Under the silicon chip of a power thyristor sits a copper base that expands far more than the chip does. This disc goes between them and is soldered on both faces.

- Chip: silicon, 16.5 mm across, 0.4 mm thick, about 3 ppm/K.
- Base: copper, 17 ppm/K, with a pocket 19 mm across and a 0.4 mm radius round its floor.
- Disc and chip together may stand at most 2 mm above the pocket floor.
- Carries 126 A rms (half sine waves of 80 A mean) and 120 W downwards, with at most 8 K across the disc.
- Temperature swings of 100 K at every load cycle.
- 50,000 a year are needed.

The disc must expand nearly like silicon and still conduct well. Molybdenum does both, at 5 ppm/K and about 138 W/m·K. At the chip's rim the movement over 100 K falls from 12 µm on bare copper to under 2 µm.

Thickness trades stiffness against heat. At 1.4 mm the drop is 120 W × 0.0014/(138 × 214 × 10⁻⁶) = 5.7 K, and with the chip the stack is 1.8 mm high, inside the room.

The diameter is 18 mm. It supports the whole chip with 0.75 mm to spare all round, and when centred it stays 0.1 mm inside the flat part of the pocket floor. The pocket wall alone would let it slide 0.5 mm and ride up on the radius, so the soldering jig must hold it within 0.1 mm of the centre.

It is blanked from rolled sheet, lapped flat for even solder layers, and nickel plated because solder does not wet bare molybdenum.

CAD program (build123d, mm):

```python
"""Anode disc."""

from build123d import *

ANODE_DISC_D, ANODE_DISC_T = 18, 1.4
ON_FLOOR = (Align.CENTER, Align.CENTER, Align.MIN)

# Shields the silicon from the expansion of the copper
with BuildPart() as disc:
    Cylinder(ANODE_DISC_D / 2, ANODE_DISC_T, align=ON_FLOOR)

result = disc.part
```
